Front door of a reusable box for 25 wafers of 300 mm, housing its latches. Positions are from its centre, seen from outside; depths run inward from the port's face.

- Outline: 365 x 307 mm, corners 21.
- Frame: shoulder 24 deep, with a 2 mm gap for the seal, whose 2.4 x 3 mm foot follows a 350 x 292 mm loop.
- Port pins, 9 mm across: 70 right and 105 up, 70 left and 105 down. Round each, a suction cup needs a flat land 27 in radius.
- Latches, 129 to each side: a cam with a 21 mm bore, 2.7 to 19 deep; a click leaf 52 inboard; bars 30 wide, up and down, 9.2 to 16.5 deep, with 22 x 4 mm bolts; 2.5 mm covers, held by 12 mm wide hooks that catch 12.5 deep.
- Wafers at rest reach out to 15 deep; the closing door's retainer pushes them back to 19.5, into notches at the box's rear.
- Retainer: 93 x 265 mm, rails 3.5 thick with 0.6° of draft, pressing with about 110 N. Its seats, 21.4 deep at the back, may yield 4.5 mm. A 12 mm wide barb at each end holds it, 26.4 deep.
- Clear view of the wafers; 60 °C wash.
- 100,000 a year.

With 24 mm to the shoulder and a 2 mm gap for the seal, the door is 22 mm thick. That depth must serve the wafers on one side and the latches on the other.

Resting wafers pass the inner face by 7 mm, over a half-width of √(150² - 143²) = 45 mm. A channel 94 mm wide, open inward, takes them. Beside it two bays open outward for the latches, and their closed 3 mm floors keep latch dust away from the wafers.

Clear polycarbonate, injection moulded, lets the wafers be counted. Slides form the bolts' windows in the rim.

Slotted ribs every 30 mm hold the retainer's rails upright. The slots have the rails' draft but are 0.2 mm wider, 0.1 on each side. Without that play, a rail 0.05 mm too thick wedges 0.05 / (2 × tan 0.6°) = 2.4 mm short of its seat, and the barbs do not catch unless it is forced home. The ribs are 12 mm deep, so the play lets a rail lean by 0.2 / 12 = 0.017, or 1°, at most. The wafers' push on the fingers takes up this lean, and the seats, 33 mm from the rail, give way by 0.017 × 33 = 0.6 mm. The closed door bends the fingers by about 4 mm, so they press with only 110 × (4 - 0.6) / 4 = about 95 N. Seats 0.6 mm deeper on the retainer would restore the 110 N.

Two long ribs end 16.9 mm deep and stop its seats after 4.5 mm. The wafers, by then pushed back to 19.5 mm, stay clear of them.

The upper port pin enters a round 9.4 mm hole. The lower one enters a slot 2 mm longer, pointing at the door's centre, so an error of 1 mm in pin spacing cannot jam it.

The bay floors step up over the seal's groove, which leaves 2.3 mm behind it.

The part in build123d (millimetres):

```python
"""Door. Seen from outside, x points right and y up from its centre; z points outward from its inner face, so the port's face is at z = 22."""

from math import atan2, degrees
from build123d import *

RIB = 2.5
DRAFT = 0.6
PLAY = 0.2
CUT = Mode.SUBTRACT
SLOTS = 25
PITCH = 10
DOOR, DOOR_T, DOOR_WALL, COVER_T = (365, 307, 21), 22, 3, 2.5
COVER_Z, CEILING = DOOR_T - COVER_T, DOOR_T - DOOR_WALL
KEY = 129
REGISTER, REGISTER_D, REGISTER_DEEP, REGISTER_BOSS, SUCTION_R = (70, 105), 9.4, 19, 16, 27
CHANNEL_X, CHANNEL_Y = 47, 133
PANEL, PANELS, PANEL_PITCH, PANEL_PIP = (64, 26, 7), 4, 59, (26, 7, 6)  # the pips: x, y, diameter
CROSS_RIBS = [(23, 84), (62, 112)]  # y, outer end
BAR_RIB_Y, COVER_POST_X = (62, 88, 112), 108
HEEL_SADDLE_Y, COVER_REST_X, COVER_REST_Y = 29, (60, 108, 155), (20, 62, 112)
HOOK_Y = (-100, -46, 46, 100)
HOOK_X = 88
HOOK_W = 12
HOOK_Z = 9.5
WINDOW_W, WINDOW_Z = HOOK_W + 1, (HOOK_Z - 4, HOOK_Z + PLAY)
GASKET_IN = 7.5
GASKET_FOOT = (2.4, 3)
HUB_R = 12.5
HUB_WALL = 2
BAR_W = 30
BAR_Z = (5.5, 12.8)
BOLT_W = 22
BOLT_T = 4
DETENT_ANGLE = 140
DETENT_R = 41.5
DETENT_ARM = 24
DETENT_POST = (3, 10)
RETAINER_X = (43, 46.5)
RETAINER_RIB_Y, STAPLE_Z, STAPLE_WINDOW_Z = range(-120, 121, 30), -7, (-4.5, -1.5)
FINGER_Z = 4
FINGER_TRAVEL = 4.5
SEAT_X = 10
SEAT_BACK = 0.6


def level(z):
    return Plane.XY.offset(z)


def end(x):
    return Plane.YZ.offset(x)


def span(middle, size):
    return middle - size / 2, middle + size / 2


def grown(sizes, by):
    return min(sizes) - by, max(sizes) + by


def rounded(size, by=0, mode=Mode.ADD):
    """Sketches a rectangle (width, height, corner radius), grown all round."""
    return RectangleRounded(size[0] + 2 * by, size[1] + 2 * by, size[2] + by, mode=mode)


def stand(sketch, plane, height, taper, mode):
    """Stands a drafted extrusion of the sketch on a plane."""
    form = plane * extrude(sketch, height, taper=taper, mode=Mode.PRIVATE)
    return form if mode == Mode.PRIVATE else add(form, mode=mode)


def pad(x, y, z, draw, mode=Mode.ADD, r=0, taper=DRAFT):
    """A rectangular pad or pocket over three spans, drafted along the axis in which its steel draws."""
    k, spans, axes = "xyz".index(draw), (x, y, z), [a.direction for a in (Axis.X, Axis.Y, Axis.Z)]
    start, stop = spans[k]
    with BuildSketch() as base:
        Rectangle(*(abs(b - a) for a, b in (spans[k - 2], spans[k - 1])))
        if r:
            fillet(base.vertices(), r)
    middle = Vector([start if i == k else sum(s) / 2 for i, s in enumerate(spans)])
    return stand(base.sketch, Plane(middle, axes[k - 2], axes[k] * (stop - start)), abs(stop - start), taper, mode)


def peg(x, y, z, d, mode=Mode.ADD, taper=DRAFT):
    """A round boss or hole over a span of z."""
    with BuildSketch() as base:
        Circle(d / 2)
    return stand(base.sketch, Plane((x, y, z[0]), (1, 0, 0), (0, 0, z[1] - z[0])), abs(z[1] - z[0]), taper, mode)


def suction_land(by=0, mode=Mode.ADD):
    """Sketches the land round a registration hole on which the port's suction cup sits."""
    with Locations((REGISTER[0] - SUCTION_R, REGISTER[1])):
        SlotCenterToCenter(2 * SUCTION_R, 2 * (SUCTION_R + by), mode=mode)


def latch_bay(play=0):
    with BuildSketch(level(DOOR_T)) as bay:
        rounded(DOOR, -DOOR_WALL - play)
        split(bisect_by=end(CHANNEL_X + DOOR_WALL + play))
        suction_land(play, CUT)
    return bay.sketch


def rim_places(along_ends, along_side):
    """Places on the inner face of the door's rim, with x pointing into it."""
    return ([Pos(x, s * (DOOR[1] / 2 - DOOR_WALL)) * Rot(Z=90 * s) for x in along_ends for s in (-1, 1)]
            + [Pos(DOOR[0] / 2 - DOOR_WALL, y) for y in along_side])


POST_PLACES = [Pos(COVER_POST_X, y) * Rot(Z=180) for y in HOOK_Y]
HOOK_PLACES = rim_places([HOOK_X], HOOK_Y) + POST_PLACES
REST_PLACES = rim_places(COVER_REST_X, [s * y for y in COVER_REST_Y for s in (-1, 1)])
DETENT_PLACE = Pos(KEY) * Rot(Z=DETENT_ANGLE)
DETENT_ROOT = (DETENT_R, DETENT_ARM + 2 + DETENT_POST[1] / 2)


def door_hollows():
    """What is cored out of one half of the door from outside, less the ribs and posts that stand in it."""
    rim_x, rim_y = DOOR[0] / 2, DOOR[1] / 2
    saddles = {HEEL_SADDLE_Y: span(KEY, BAR_W + 16), **{y: (KEY - BAR_W / 2 - 4, rim_x) for y in BAR_RIB_Y}}
    post = pad((-PLAY, DOOR_WALL + PLAY), span(0, WINDOW_W + 6), (0, COVER_Z), "z", Mode.PRIVATE)
    post -= pad((-1, DOOR_WALL + 1), span(0, WINDOW_W), (COVER_Z, HOOK_Z + 4), "z", Mode.PRIVATE)
    rest = pad((-4, 1), span(0, 2), (0, COVER_Z), "z", Mode.PRIVATE)
    window = pad((-0.5, DOOR_WALL + 0.5), span(0, WINDOW_W), WINDOW_Z, "x", Mode.PRIVATE, taper=0)
    with BuildPart() as hollow:
        extrude(latch_bay(), -CEILING, taper=DRAFT)
        for s in (-1, 1):
            pad((1, CHANNEL_X + 0.5), (s * (CHANNEL_Y + DOOR_WALL), s * (rim_y - DOOR_WALL)), (DOOR_T, DOOR_WALL), "z")
        with BuildSketch():  # the step over the gasket's groove
            rounded(DOOR)
            rounded(DOOR, -GASKET_IN - GASKET_FOOT[0] / 2 - RIB, CUT)
        extrude(amount=BAR_Z[0] - PLAY, mode=CUT)
        for s in (-1, 1):
            for y, x in CROSS_RIBS:
                pad((CHANNEL_X + 1, x), span(s * y, 2), (0, COVER_Z), "z", CUT)
            for y, x in saddles.items():  # saddles that guide the latch bar
                with BuildPart(mode=CUT):
                    pad(x, span(s * y, 2), (0, BAR_Z[1] - 1), "z")
                    pad(span(KEY, BAR_W + 3 * PLAY), span(s * y, 4), (BAR_Z[1], BAR_Z[0] - PLAY), "z", CUT)
        add([place * post for place in POST_PLACES] + [place * rest for place in REST_PLACES], mode=CUT)
        with BuildPart(mode=CUT):  # the cam's journal
            peg(KEY, 0, (DOOR_WALL, 7), 2 * (HUB_R - HUB_WALL - PLAY))
            peg(KEY, 0, (7, DOOR_WALL), 2 * (HUB_R - 2 * HUB_WALL), CUT)
        with BuildSketch(level(DOOR_WALL)):
            with Locations(DETENT_PLACE * Pos(*DETENT_ROOT)):
                Rectangle(*DETENT_POST)
        extrude(amount=6, mode=CUT)
        peg(REGISTER[0], -REGISTER[1], (0, DOOR_T), REGISTER_BOSS, CUT)
        # Windows for the bolts and the cover's hooks
        for s in (-1, 1):
            pad(span(KEY, BOLT_W + 3 * PLAY), (s * (rim_y + 1), s * (rim_y - 4)), grown((BAR_Z[0], BAR_Z[0] + BOLT_T), PLAY), "y", taper=0)
        add([place * window for place in HOOK_PLACES])
    return hollow.part


with BuildPart() as cradle:  # slotted ribs keep the retainer's rail upright; a long rib stops its seats before a wafer can leave its notches
    for y in RETAINER_RIB_Y:
        pad((PANEL[0] / 2 + 4, CHANNEL_X + 7), span(y, RIB), (CEILING, FINGER_Z + 3), "z")
    pad(grown(RETAINER_X, PLAY / 2), span(0, DOOR[1]), (FINGER_Z, CEILING), "z", CUT)  # play, lest a thick rail wedge
    pad(span(SEAT_X, 2), span(0, SLOTS * PITCH), (CEILING, SEAT_BACK + FINGER_TRAVEL), "z")
with BuildPart() as door:
    with BuildSketch(level(DOOR_T)):
        rounded(DOOR)
    extrude(amount=-DOOR_T, taper=DRAFT)
    hollows = door_hollows()
    add([hollows, Rot(Z=180) * hollows], mode=CUT)
    with BuildPart(mode=CUT):  # the channel for the wafers' front edges
        with BuildSketch():
            Rectangle(2 * CHANNEL_X, 2 * CHANNEL_Y)
            with PolarLocations(0, 2):
                suction_land(-DOOR_WALL)
        extrude(amount=CEILING, taper=DRAFT)
        with BuildSketch(level(CEILING)):
            with GridLocations(0, PANEL_PITCH, 1, PANELS):
                rounded(PANEL, DOOR_WALL)
        extrude(amount=-DOOR_WALL, taper=10, mode=CUT)
        for s in (-1, 1):
            peg(s * REGISTER[0], s * REGISTER[1], (DOOR_T, DOOR_T - REGISTER_DEEP - RIB), REGISTER_BOSS - 1, CUT)
            add(Rot(Z=90 - 90 * s) * cradle.part, mode=CUT)
    with BuildPart():  # a staple at each end of the channel takes the retainer's barb
        pad(span(0, WINDOW_W + 6), (CHANNEL_Y, CHANNEL_Y + RIB), (0, STAPLE_Z), "z")
        pad(span(0, WINDOW_W), (CHANNEL_Y - 1, CHANNEL_Y + RIB), STAPLE_WINDOW_Z, "y", CUT, taper=-DRAFT)
        mirror(about=Plane.XZ)
    with BuildPart(mode=CUT):  # sunk panels, each with two pips
        with BuildSketch(level(DOOR_T)):
            with GridLocations(0, PANEL_PITCH, 1, PANELS) as panels:
                rounded(PANEL)
        extrude(amount=-DOOR_WALL, taper=10)
        for panel in panels.local_locations:
            for x in span(0, 2 * PANEL_PIP[0]):
                peg(x, panel.position.Y + PANEL_PIP[1], (CEILING, CEILING + 1), PANEL_PIP[2], CUT)
    with BuildSketch(level(DOOR_T)):  # registration holes above, slots below
        for s in (-1, 1):
            with Locations((s * REGISTER[0], REGISTER[1])):
                Circle(REGISTER_D / 2)
            with Locations((s * REGISTER[0], -REGISTER[1])):
                SlotCenterToCenter(2, REGISTER_D, rotation=degrees(atan2(-REGISTER[1], s * REGISTER[0])))
    extrude(amount=-REGISTER_DEEP, taper=DRAFT, mode=CUT)
    with BuildSketch():  # the gasket's groove
        rounded(DOOR, -GASKET_IN + GASKET_FOOT[0] / 2)
        rounded(DOOR, -GASKET_IN - GASKET_FOOT[0] / 2, CUT)
    extrude(amount=GASKET_FOOT[1], mode=CUT)

result = door.part
```
